- A small building-block car needs a smooth bar across each end. It ties the side walls together and serves as a handhold.
- Datum: the bar's centre, X along it, Z up.
- Held at both ends by an upright cross axle at X = ±56 mm. The axle is 4.8 mm across with arms 1.85 wide, and its sprung middle is 4.98 across two arms. This middle must grip in the bar.
- Each end lies between two jaws 8.1 mm apart.
- The block that carries the jaws has its face 4.3 mm from the axle's centre, on the outer side.
- Side walls: inner faces at X = ±60.1.
- Load: the whole 1 kg car lifted at mid-span, 10 N.
- Seen and touched from above. Indoor use.
- Quantity: 6,000 a year.

The top is what people see and hold, so it stays closed, and I core the bar from below. This needs only a plain two-part mould and leaves even walls: 1.2 mm at the sides and 1.4 mm on top. Five cross webs divide the hollow into six pockets.

The bar is 119.4 mm long, 7.4 wide and 7.8 high, with round ends that turn clear of the blocks. That leaves 0.3 mm of play between the jaws.

Lifted in the middle, it bends with 10 x 112 / 4 = 280 N mm. The channel's section modulus is about 31 mm³, so the lower edges see 9 MPa. ABS takes several times that.

The cross holes are narrowest at mid-height, 4.9 mm, where the axle's 4.98 mm crown sits 0.08 tight. They widen both ways, so two short cores can meet there.

The model, in CadQuery:

```python
"""End bar. The smooth bumper bar, cored from below."""

import math

import cadquery as cq

PITCH = 8
DRAFT = 0.6
BEAM_W, BEAM_T = 7.4, 7.8
SOCKET_D, SOCKET_W = 4.9, 1.95  # a slip fit on the cross axle, 0.05 a side
BAR_HOLES, BAR_WALL = 15, 1.2


def cross(plane, across, arm):
    """A cross with round ends, drawn on the given workplane."""
    r, a = across / 2, arm / 2
    e = math.sqrt(r**2 - a**2)
    return (
        plane.moveTo(e, -a)
        .threePointArc((r, 0), (e, a))
        .lineTo(a, a)
        .lineTo(a, e)
        .threePointArc((0, r), (-a, e))
        .lineTo(-a, a)
        .lineTo(-e, a)
        .threePointArc((-r, 0), (-e, -a))
        .lineTo(-a, -a)
        .lineTo(-a, -e)
        .threePointArc((0, -r), (a, -e))
        .lineTo(a, -a)
        .close()
    )


def cross_hole():
    """The room of a cross hole along z, narrowest in the middle, where its two cores meet."""
    height = BEAM_T / 2 + 0.5
    flare = 2 * height * math.tan(math.radians(DRAFT))
    middle = cross(cq.Workplane("XY"), SOCKET_D, SOCKET_W)
    hole = cross(middle.workplane(offset=height), SOCKET_D + flare, SOCKET_W + flare).loft()
    return hole.mirror("XY", union=True)


span = PITCH * (BAR_HOLES - 1)
cell = (span - PITCH) / 6

bar = (
    cq.Workplane("XY")
    .workplane(offset=-BEAM_T / 2)
    .slot2D(span + BEAM_W, BEAM_W)
    .extrude(BEAM_T, taper=DRAFT)
)

pocket = cq.Sketch().rect(cell - BAR_WALL, BEAM_W - 2 * BAR_WALL).vertices().fillet(0.6)
pockets = (
    cq.Workplane("XY")
    .workplane(offset=-BEAM_T / 2)
    .rarray(cell, 1, 6, 1)
    .placeSketch(pocket)
    .extrude(BEAM_T - BAR_WALL - 0.2, taper=DRAFT)
)
bar = bar.cut(pockets)

for x in (-span / 2, span / 2):
    bar = bar.cut(cross_hole().translate((x, 0, 0)))

seams = (
    cq.Workplane("XY")
    .workplane(offset=BEAM_T / 2)
    .pushPoints([(-PITCH / 2, 0), (PITCH / 2, 0)])
    .box(0.5, PITCH, 0.4)
)
result = bar.cut(seams)
```
